Four of these uprights carry a 16 L tank and its shelf, about 20 kg together, above the platform of an indoor robot, so 4,000 are needed a year. Each stands on the platform's top face, where an M8 stud projects 16.2 mm, must clamp the platform onto the post beneath, and presents the shelf's underside with a seat 219.2 mm higher, where an M6 screw comes down through the shelf. A hard push on the tank's top puts up to 190 N down, 90 N up and 41 N sideways on one upright; a shelf foot comes within 22 mm of its axis and a tray's rim within 24 mm, and disinfectant may drip on it.

The upright is also a nut, since it clamps the platform as it is screwed on. Hexagon bar gives spanner flats along the whole length without any milling. I take 6061 aluminium, 19.05 mm across flats: it is light, which helps high in the robot, and it does not rust. Its corners reach 11 mm from the axis, well clear of shelf and tray.

Strength is ample. Even as a free cantilever, 41 N at 219 mm gives 9 N m, and a hexagon of this size, less its M8 bore, has a section modulus of about 700 mm³, so the stress is 13 MPa.

The bar is sawn, and each end is faced, drilled and tapped on a lathe. Facing matters because the four lengths must agree for the shelf to sit flat. The M8 thread is 20 mm deep, so the 16.2 mm stud cannot bottom before the end face clamps. The upper M6 thread is 14 mm deep. Both drillings run 4 mm further to give the taps room.

CAD program (CadQuery, mm):

```python
"""Column. Screws onto a post's stud, clamping the platform, and carries the tank shelf."""

import math

import cadquery as cq

PLATFORM_T = 4.76
PLATFORM_Z = 303
PLATFORM_TOP = PLATFORM_Z + PLATFORM_T
TANK_SHELF_Z = 527
COLUMN_AF, COLUMN_L, COLUMN_THREADS = 19.05, TANK_SHELF_Z - PLATFORM_TOP, ((8, 20), (6, 14))

(low_d, low_depth), (high_d, high_depth) = COLUMN_THREADS
column = (
    cq.Workplane("XY")
    .polygon(6, COLUMN_AF / math.cos(math.pi / 6))
    .extrude(COLUMN_L)
    .faces("<Z").workplane().hole(low_d, low_depth)
    .faces("<Z").workplane().hole(6.8, low_depth + 4)
    .faces(">Z").workplane().hole(high_d, high_depth)
    .faces(">Z").workplane().hole(5, high_depth + 4)
)

result = column
```
